The saw's upper blade guide hangs on a 20 mm square stainless bar and must stay at any height where the operator leaves it. Bar and guide weigh 37 N. This part presses on the bar's front face inside an aluminium groove 20.2 mm wide and 198 mm long; the groove's front is closed by a plate 29 mm from the bar. Two springs, 9.5 mm in diameter and 20 mm long as fitted, push with 63 N each, 77 mm above and below the middle. They bear on M10 set screws whose tips stand 4 mm inside the plate. The part must not travel with the bar or scratch it. It gets wet daily, and each of the 800 saws a year has one.

Acetal slides on stainless without scoring it, does not swell much in wash water, and needs no grease near food. The pad is sawn from bar and milled.

Two springs press with 126 N. Friction acts on both faces of the bar, at the pad and at the groove's back. At about 0.2 on each, that is 126 x 0.4 = 50 N, enough to hold 37 N; the screws can add more.

The pad is 28.5 mm thick, which leaves 0.5 mm behind the plate for movement. It is 19.6 mm wide, so it cannot bind in the groove, and 190 mm long to spread the wear.

Two flat-bottomed pockets, 10.5 mm in diameter and 23.5 mm deep, take the springs and leave a 5 mm floor. The tips of the set screws reach 3.5 mm into them, and that keeps the pad from being dragged along by the bar.

The model, in CadQuery:

```python
"""Friction pad."""

import cadquery as cq

TUBE = 50
REAR = 641
COLUMN = 100
COLUMN_Y = REAR - TUBE / 2 - COLUMN / 2
COLUMN_FRONT = COLUMN_Y - COLUMN / 2
PULLEY_R = 225
PULLEY_Y = 340
BLADE_Y = PULLEY_Y - PULLEY_R
HEAD_Y = (140, COLUMN_FRONT)
BAR = 20
BAR_Y = BLADE_Y
SLIDE_D = 63
SLIDE_Z = (1452, 1650)
SHIM = 1
SLIDE_FRONT = HEAD_Y[0] - SHIM - SLIDE_D
SLIDE_H = SLIDE_Z[1] - SLIDE_Z[0]
PAD_SCREWS = (-77, 77)
PAD_GAP = 0.5
PAD_POCKET = 10.5
PAD_SPRING = {"wire": 1.4, "outer": 9.5, "active_coils": 8, "free_length": 28, "fitted_length": 20}  # 63 N each, and 12 N more for each turn of its screw
PAD_T, PAD_SCREW_IN = BAR_Y - BAR / 2 - SLIDE_FRONT - PAD_GAP, 4
PAD_SEAT = PAD_SCREW_IN + PAD_SPRING["fitted_length"] - PAD_GAP

pad = (
    cq.Workplane("XZ")
    .rect(BAR - 2 * 0.2, SLIDE_H - 2 * 4)
    .extrude(-PAD_T)
    .pushPoints([(0, z) for z in PAD_SCREWS])
    .hole(PAD_POCKET, PAD_SEAT)
)

result = pad
```
